Background: a window robot takes orders from an infrared handset. Its upper receiver lies deep under the cover, and this part brings the signal down to it and closes the opening above.

Requirements, with heights from the glass:
- Opening: a slot 1.8 × 4 mm with 0.5 mm corners, its short side along x, centred at x = 40.3 from the knob's axis.
- Inside, the slot leaves a flat land at z = 77.2, reaching 2 mm inward and 3.5 mm outward from the slot's centre along x, and 8.4 mm long across.
- Outside, the cover is a shallow dish: z = 78.6 at radius 27.5, rising to 80.1 at a rounded square of half width 44 × 43.2. The part must lie flush with it.
- The receiver's lens ends just below z = 59.5, directly under the slot.
- It must keep out rain and look dark.
- 30,000 a year.

The signal has to travel about 20 mm down from a small slot, so a solid clear stem does it: light that enters at the top is reflected along its sides to the lens. Polycarbonate dyed black to the eye but clear to infrared gives the dark look, and it is injection moulded between polished halves.

The head fills the slot with 0.03 mm a side at its foot, and its top is cut to the dish's own surface. A flange of 4 × 8 mm, 1.2 mm thick, lies against the land and gives the adhesive its area; the bond also shuts out water. Below it the stem starts at 2.4 × 4.6 mm, larger than the slot, and tapers by 0.6° a side for release, ending at z = 59.5 just over the lens.

The part in FreeCAD (millimetres):

```python
"""Light guide."""

import FreeCAD as App
import Part
from FreeCAD import Vector
from math import cos, pi, radians, sin, tan

MOUND_X = 43.8
MOUND_Y = 43
MOUND_Z = 80
MOUND_POWER = 3
DISH_Z, EYE_X, EYE_SLOT = 78.6, 40.3, (1.8, 4)
MAIN_Z = 52.4
MAIN_T = 1.6
GUIDE_FOOT_Z, GUIDE_PAD_Z, GUIDE_FLANGE = MAIN_Z + MAIN_T + 5.5, 77.2, (4, 8, 1.2)  # the light guide ends just over the upper receiver's lens


def bar(z, grow=0.0):
    """The flange's outline."""
    x, y = GUIDE_FLANGE[0] / 2 + grow, GUIDE_FLANGE[1] / 2 + grow
    corners = [(-x, -y), (x, -y), (x, y), (-x, y), (-x, -y)]
    return Part.makePolygon([Vector(EYE_X + px, py, z) for px, py in corners])


def prism(outline, grow, root, tip, draft=1):
    """An outline drawn out from z = root to z = tip, narrowing by its draft."""
    inset = abs(tip - root) * tan(radians(draft))
    return Part.makeLoft([outline(root, grow), outline(tip, grow - inset)], True, True)


def squircle_point(half_x, half_y, power, angle, z):
    r = (abs(cos(angle) / half_x) ** power + abs(sin(angle) / half_y) ** power) ** (-1 / power)
    return Vector(r * cos(angle), r * sin(angle), z)


def loop(points):
    curve = Part.BSplineCurve()
    curve.interpolate(Points=points, PeriodicFlag=True, Parameters=[float(k) for k in range(len(points) + 1)])
    return Part.Wire([curve.toShape()])


def squircle(z, half, power, half_y=None):
    """A square with bowed sides: power 2 is a circle."""
    return loop([squircle_point(half, half_y or half, power, k * pi / 24, z) for k in range(48)])


def dish():
    """The hollow in the cover's top, in which the knob stands."""
    edge = squircle(MOUND_Z + 0.1, MOUND_X + 0.2, MOUND_POWER, MOUND_Y + 0.2)
    return Part.makeLoft([squircle(DISH_Z, 27.5, 2), edge], True, True)


def eye_slot(z, grow=0.0):
    radius = 0.5
    x, y = EYE_SLOT[0] / 2 - radius, EYE_SLOT[1] / 2 - radius
    corners = [
        Part.makeCircle(radius + grow, Vector(EYE_X + px, py, z), Vector(0, 0, 1), start, start + 90)
        for px, py, start in ((x, y, 0), (-x, y, 90), (-x, -y, 180), (x, -y, 270))
    ]
    edges = []
    for k, corner in enumerate(corners):
        following = corners[(k + 1) % 4]
        edges += [corner, Part.makeLine(corner.Vertexes[-1].Point, following.Vertexes[0].Point)]
    return Part.Wire(edges)


def make_light_guide():
    """It fills the slot in the dish, and leads the handset's infrared down to the receiver."""
    flange = GUIDE_PAD_Z - GUIDE_FLANGE[2]
    guide = prism(eye_slot, -0.03, GUIDE_PAD_Z, MOUND_Z, 0.6)
    guide = guide.cut(dish())
    guide = guide.fuse(prism(bar, 0, flange, GUIDE_PAD_Z))
    guide = guide.fuse(prism(eye_slot, 0.3, flange, GUIDE_FOOT_Z, 0.6))
    return guide.removeSplitter()


result = make_light_guide()
Part.show(result)
```
